Three of these drive the plungers of a high-pressure water pump. Please design the rod itself; a separate cap will close its crank end, split through the pin's axis, and how the two are joined is yours to settle.

Crank axis as datum: the crankpin circles at 32.75 mm radius and the crosshead pin slides between 142.25 and 207.75 mm ahead. The crankpin is 64.92 mm in diameter, with 40 mm straight between its fillets. The crosshead pin is 30.03 mm, in a pocket 35 mm wide and 55 high, whose floor lies 25 mm ahead of the pin's axis. On the way the rod swings through a slot 27 mm wide. The case roof and floor lie 109 mm from the crank axis at the middle rod and 106 mm at the outer two.

Thrust is 25 kN at up to 540 rpm; the return pull is about 2 kN at 680 rpm. Oil comes only by splash. 900 a year.

The pins' travel fixes the centres at 175 mm. I cast the rod in phosphor bronze so that it runs directly on both pins, without shells or bushes. The big end, 38 mm wide, bears 25 kN / (65 x 38) = 10 MPa; the small end, 34 mm wide, bears 25 MPa.

Rod and cap are doweled, screwed and bored together to 65 mm, and stay a pair. Two M10 threads lie 43 mm either side of the centre, through a 30 mm lug. Two 4 mm dowels sit 8 mm to one side of mid-width, so the cap fits only the way it was bored.

The shank is 22 mm thick, for 2.5 mm of clearance each side in the slot. Shallow pockets in both faces make it an I-section of about 490 mm², at 51 MPa. The 30.08 mm small end has a 5 mm oil hole from above to catch splash.

CAD program (CadQuery, mm):

```python
"""Connecting rod. Rod and cap are doweled, bolted and bored together, and stay a pair.

The origin lies on the crankpin's axis, at mid-width; x runs toward the crosshead pin, z along the crankshaft, and -y is up.
"""

import math

import cadquery as cq

CRANKPIN_D = 65
ROD_L, BIG_OD, BIG_W, SMALL_OD, SMALL_W, SHANK_T = 175, 86, 38, 46, 34, 22
ROD_BOLT = 43
ROD_BOLT_D = 10
ROD_LUG = 30
LUG_HALF = 54
LUG_T = 26
ROD_DOWEL = (4, 12)
ROD_DOWEL_AT = (49, 8)
RUNNING = 0.08
WRIST_D = 30
OIL_HOLE_D = 5

# The +z half of the casting: lug, shank with its pocket, then the two bosses
lug_plan = cq.Sketch().rect(2 * ROD_LUG, 2 * LUG_HALF).vertices().fillet(3)
lug = cq.Workplane("XY").placeSketch(lug_plan).extrude(LUG_T / 2, taper=2)

# The shank flares into the lug through a 30 mm radius at (52, 16)
flare = math.atan2(30 - 16, 52 - (ROD_LUG - 5))
slope = math.atan2(16 - 13, ROD_L - 52)
tangent = 30 * math.tan((flare - slope) / 2)
x1, y1 = 52 - tangent * math.cos(flare), 16 + tangent * math.sin(flare)
x2, y2 = 52 + tangent * math.cos(slope), 16 - tangent * math.sin(slope)
shank = (
    cq.Workplane("XY")
    .moveTo(ROD_LUG - 5, -30)
    .lineTo(x1, -y1)
    .tangentArcPoint((x2, -y2), relative=False)
    .lineTo(ROD_L, -13)
    .lineTo(ROD_L, 13)
    .lineTo(x2, y2)
    .tangentArcPoint((x1, y1), relative=False)
    .lineTo(ROD_LUG - 5, 30)
    .close()
    .extrude(SHANK_T / 2, taper=2)
)
pocket = (
    cq.Workplane("XY", origin=(ROD_L / 2 + 12, 0, SHANK_T / 2 - 5))
    .slot2D(ROD_L - 88, 10)
    .extrude(5, taper=-15)
    .faces("<Z")
    .edges()
    .fillet(3)
)
half = lug.union(shank).cut(pocket)

for x, d, w, draft in ((0, BIG_OD, BIG_W, 1), (ROD_L, SMALL_OD, SMALL_W, 2.5)):
    boss = cq.Solid.makeCone(d / 2, d / 2 - draft, w / 2 + 1.5, pnt=cq.Vector(x, 0, 0))
    half = half.union(cq.Workplane(obj=boss))
    # the edges where the boss meets the lug and the shank
    half = (
        half.edges()
        .filter(
            lambda e: math.hypot(e.Center().x - x, e.Center().y) < d / 2 + 0.1
            and 0.1 < e.Center().z < LUG_T / 2 + 0.1
            and e.Center().x < ROD_L
        )
        .fillet(2)
    )

# Machined back to the joint and to the big end faces
rod = half.mirror("XY", union=True).intersect(
    cq.Workplane("XY").box(ROD_L + SMALL_OD, 3 * LUG_HALF, BIG_W, centered=(False, True, True))
)

# Small end faces
for s in (-1, 1):
    rod = rod.cut(
        cq.Workplane("XY", origin=(ROD_L, 0, s * SMALL_W / 2)).circle(SMALL_OD).extrude(s * 10)
    )

# Bores
rod = rod.cut(cq.Workplane("XY").circle(CRANKPIN_D / 2).extrude(BIG_W, both=True))
rod = rod.cut(
    cq.Workplane("XY", origin=(ROD_L, 0, 0)).circle((WRIST_D + RUNNING) / 2).extrude(BIG_W, both=True)
)

bolt_holes = (
    cq.Workplane("YZ")
    .pushPoints([(s * ROD_BOLT, 0) for s in (-1, 1)])
    .circle(ROD_BOLT_D / 2)
    .extrude(ROD_LUG + 4)
)
dowel_holes = (
    cq.Workplane("YZ")
    .pushPoints([(s * ROD_DOWEL_AT[0], ROD_DOWEL_AT[1]) for s in (-1, 1)])  # both to one side, so that the cap fits only as it was bored
    .circle(ROD_DOWEL[0] / 2)
    .extrude(ROD_DOWEL[1] / 2 + 1)
)
oil_hole = (
    cq.Workplane("ZX", origin=(ROD_L, -SMALL_OD / 2, 0))
    .circle(OIL_HOLE_D / 2)
    .extrude(SMALL_OD / 2)
)

result = rod.cut(bolt_holes).cut(dowel_holes).cut(oil_hole)
```
